A steering pinion sits on the keyed 25 mm shaft of an upright reducer and must not creep up it. Design the piece that holds it down.

- The pinion's top has a recess 36 mm wide and 9 mm deep, with the shaft's bore in its floor.
- The shaft ends 1 mm below that floor and has an M10 thread in its end.
- A fixed plate passes 3 mm above the pinion, so nothing may stand out of the recess.
- The teeth are straight and the key takes the torque; only the pinion's weight and vibration act along the shaft.
- The piece must press on the pinion and not on the shaft's end.
- It comes off for service, in a dusty shop.
- 120 a year.

With 3 mm of air above the pinion, the screw's head has to vanish. I turn a thick washer from C45 bar, with a countersink for an M10 screw.

It is 34 mm across, which leaves 1 mm all round in the recess, so it drops in and can be picked out again. It overlaps the 25 mm bore by 4.5 mm, all round but for the 8 mm wide keyway, and bears there on the pinion. As the shaft ends 1 mm lower, the screw's force always goes into the pinion.

The thickness is 8 mm. The countersink, from 22.4 mm down to 11, takes 5.7 mm of that and leaves 2.3 mm of straight hole under it, so the head can't pull through. In the 9 mm recess the washer lies 1 mm below the pinion's top. Its upper edge is chamfered 1 mm, and zinc plating keeps it from rusting in place.

The part in build123d (millimetres):

```python
"""Pinion washer."""

from build123d import *

LEAD_IN = 1
PINION_RECESS_D = 36
CLEAR = {3: 3.4, 4: 4.5, 5: 5.5, 6: 6.6, 8: 9, 10: 11, 12: 13.5, 16: 18}
SUNK_HEAD, END_WASHER_T = 2.24, 8  # the head of ISO 10642, in diameters
outside = PINION_RECESS_D - 2

with BuildPart() as washer:
    with BuildSketch():
        Circle(outside / 2)
    extrude(amount=END_WASHER_T)
    chamfer(washer.edges().group_by(Axis.Z)[-1], LEAD_IN)
    with Locations((0, 0, END_WASHER_T)):
        CounterSinkHole(CLEAR[10] / 2, SUNK_HEAD * 10 / 2, counter_sink_angle=90)

result = washer.part
```
